This block stands at the left end of a syringe pump's drive. It carries the idle end of the lead screw, holds two rails parallel and is the pusher's home stop.

Datum: the deck at mid-width, in the stop plane; x runs left, z up. The screw's bearing, 13 outside and 5 wide, sits at z 24 from x 0.5 to 5.5 and must be able to slide 0.5 either way. The rails, 9 wide and 6.5 high, lie on the deck at y ±48 and end at x 9. The deck is 1.9 thick, has 4.5 mm holes at x 6, y ±63.5, and ends at x 15. The pusher is 126 wide and 38.5 high; if it stalls here it presses with up to 450 N, level with the screw.

Expect spills and ethanol wipes. 300 a year.

Bearing and rails must agree with each other, so their seats are all cut into the inner face. The block is 6061 bar, milled to 142 x 40 x 12 mm and anodised against the wipes.

The keyways are 9.05 mm wide, which leaves the rails 0.05 mm of play. They are 9.5 mm deep, 0.5 mm past the rails' ends, with 2.5 mm of wall behind. The bearing's bore is 6 mm deep, which gives the 0.5 mm of slide each way, and a 10 mm relief behind it keeps the screw's end free.

Two M4 screws come up from the deck into threads 12 mm deep. A stall tries to tip the plate over its outer edge: 450 x 24 / 6 = 1800 N, or 900 N a screw, a light load for about 10 mm of thread in 6061.

A recess 8 mm high and 6 mm deep joins the keyways, which therefore grip only the last 3 mm of each rail. The top corners are rounded to 12 mm.

The model, in CadQuery:

```python
"""End plate, from the deck under the middle of its thickness. Here x runs right, so the stop plane is at x 6."""

import cadquery as cq

AXIS_H = 24
BLOCK_L = 142
EDGE = 0.3
PLATE_T = 12
PLATE_H = 40
PLATE_R = 12
RECESS_W, RECESS_H, RECESS_DEEP, RECESS_R, LEDGE_W, LEDGE_H = 112, 8, 6, 3, 80, 1.5  # takes the rails' ends
PLATE_SCREWS = [(0, -63.5), (0, 63.5)]
M4_DEEP, M4_DRILL, M4_DRILL_DEEP = 12, 3.3, 14.5
RAIL_Y = 48
RAIL_W = 9
KEY_W = RAIL_W + 0.05
KEY_H = RECESS_H
PLATE_KEY = 9.5
PLATE_KEY_R = 1.6
FREE_BEARING = (13, 5, 8.2)
FREE_PLAY, BEHIND_BEARING = 0.5, (10, 8)  # the free bearing may slide this far each way


def tapped_from_below(places):
    """Blind M4 holes, as tools to subtract."""
    return (
        cq.Workplane("XY")
        .pushPoints(places)
        .circle(2)
        .extrude(M4_DEEP)
        .pushPoints(places)
        .circle(M4_DRILL / 2)
        .extrude(M4_DRILL_DEEP)
    )


inner = cq.Workplane("YZ", origin=(PLATE_T / 2, 0, 0))

plate = (
    cq.Workplane("XY")
    .box(PLATE_T, BLOCK_L, PLATE_H, centered=(True, True, False))
    .edges("|X and >Z")
    .fillet(PLATE_R)
    .faces("<X or >X")
    .edges("not <Z")
    .chamfer(EDGE)
)

ledge = inner.rect(LEDGE_W, 2 * LEDGE_H).extrude(-RECESS_DEEP)
recess = (
    inner.rect(RECESS_W, 2 * RECESS_H)
    .extrude(-RECESS_DEEP)
    .edges("|X")
    .fillet(RECESS_R)
    .cut(ledge)
)

# keyways for the size 9 rails
keyways = (
    inner.pushPoints([(-RAIL_Y, 0), (RAIL_Y, 0)])
    .rect(KEY_W, 2 * KEY_H)
    .extrude(-PLATE_KEY)
    .edges("|X")
    .fillet(PLATE_KEY_R)
)

result = (
    plate.cut(recess)
    .cut(keyways)
    # H7 seat, in which the 686 bearing slides
    .copyWorkplane(inner)
    .pushPoints([(0, AXIS_H)])
    .cboreHole(BEHIND_BEARING[0], FREE_BEARING[0], FREE_BEARING[1] + 2 * FREE_PLAY, BEHIND_BEARING[1])
    .cut(tapped_from_below(PLATE_SCREWS))
)
```
